End plate for a linear drive: it holds the shaft's fixed bearing and the motor beside it. Three drives in a machine, 600 a year.

Datum: the drive's seat y = 0, shaft axis x = 0, the housing's end face z = 0.
- Housing: M4 threads at (−22.5, 4.5), (−22.5, 58.5) and (22.5, 58.5).
- Shaft at y = 31, in a bearing 10 × 26 × 8, fitted from outside. A ring 44 mm across clamps it, with three M3 screws on a 35 mm circle, the first straight below the shaft.
- Motor: 42 square, on the housing's side, M3 on 31 × 31, pilot 22 mm and 2 high. The belt between the shafts runs outside and sets a distance of 59.66 mm. It must be slipped on and tightened.
- Thrust: 260 N either way when the nut slips, plus 80 N preload from a spring at the shaft's far end, which presses the shaft outward.

Nothing may reach below y = 0 or beyond x = −27, where the drive may be mounted.

Shaft and motor must stay parallel for the belt to track, so one plate carries both. It is milled from 6061-T6, with outline, bearing seat and holes in one set-up.

The plate is 53 × 113 × 10 mm and ends at y = 114, just past the motor's edge at y = 111.7. The bearing's seat is 26 mm and 7.8 mm deep. The 8 mm bearing therefore stands 0.2 mm proud, and the ring clamps the bearing, not the plate. Behind it a 22 mm hole leaves a shoulder of 151 mm². The preload presses the bearing away from it, so the shaft loads it with 260 − 80 = 180 N at most, or 1.2 MPa. The other way the ring takes 260 + 80 = 340 N, which is 113 N on each of its screws.

The motor's pilot and four screws sit in slots that give 3 mm of travel, 1.5 mm each way from the belt's nominal distance. The motor slides in to take the belt and out to tighten it. Its screws go in from the belt's side. The ring's three M3 threads are tapped through the plate.

The plate's lower and left edges are set back by 1 mm from the limits, to y = 1 and x = −26, because its 4.5 mm holes let it shift by 0.25 mm on the M4 screws. It can also turn on them: they lie up to 35.1 mm from the middle of their pattern and the plate's top 82.5 mm above it, so the top moves sideways by 0.25 × 82.5 / 35.1 = 0.59 mm. With its edges exactly on y = 0 and x = −27 it could then stand proud and hold the housing off its seat; set back, it stays at least 0.41 mm clear. That leaves 1.25 mm beside the holes, and the 7 mm screw heads still seat fully.

The model, in CadQuery:

```python
"""Motor retainer."""

import cadquery as cq

CHANNEL_BACK = -27
CHANNEL_PORTS = [(-22.5, 4.5), (-22.5, 58.5), (22.5, 58.5)]
SHAFT_Y = 31
RETAINER_T, RETAINER_H, BEARING = 10, 114, (10, 26, 8)
RETAINER_BACK = 1  # from both mounting faces, as the plate can shift and turn on its screws
CAP_RING_PCD = 35
BEARING_PROUD = 0.2
BELT_SPAN = 59.66
MOTOR_PITCH = 31
MOTOR_PILOT = 22
MOTOR_SLIDE = 3
MOTOR_Y = SHAFT_Y + BELT_SPAN
CLEAR = {3: 3.4, 4: 4.5, 5: 5.5, 6: 6.6, 10: 11}
LEAD_IN = 0.5


def make_motor_retainer():
    """Holds the shaft's fixed bearing; the motor slides in its slots to tighten the belt."""
    width = -2 * CHANNEL_BACK - RETAINER_BACK
    height = RETAINER_H - RETAINER_BACK
    shaft = cq.Workplane("XY", origin=(0, SHAFT_Y, 0))
    motor = cq.Workplane("XY", origin=(0, MOTOR_Y, 0))
    return (
        cq.Workplane("XY", origin=(RETAINER_BACK / 2, (RETAINER_H + RETAINER_BACK) / 2, 0))
        .rect(width, height)
        .extrude(-RETAINER_T)
        .edges("|Z")
        .fillet(3)
        .copyWorkplane(motor)
        .slot2D(MOTOR_SLIDE + MOTOR_PILOT + 0.2, MOTOR_PILOT + 0.2, 90)
        .cutThruAll()
        .copyWorkplane(motor)
        .rarray(MOTOR_PITCH, MOTOR_PITCH, 2, 2)
        .slot2D(MOTOR_SLIDE + 3.6, 3.6, 90)
        .cutThruAll()
        # Reamed or bored holes, H7, with a lead-in.
        .copyWorkplane(cq.Workplane("XY", origin=(0, SHAFT_Y, -RETAINER_T)))
        .circle(BEARING[1] / 2)
        .cutBlind(BEARING[2] - BEARING_PROUD)
        .faces("<Z")
        .edges(cq.selectors.RadiusNthSelector(-1))
        .chamfer(LEAD_IN)
        .copyWorkplane(shaft)
        .hole(22)
        .copyWorkplane(cq.Workplane("XY"))
        .pushPoints(CHANNEL_PORTS)
        .hole(CLEAR[4])
        .copyWorkplane(shaft)
        .polarArray(CAP_RING_PCD / 2, -90, 360, 3)
        .hole(3)
    )


result = make_motor_retainer()
```
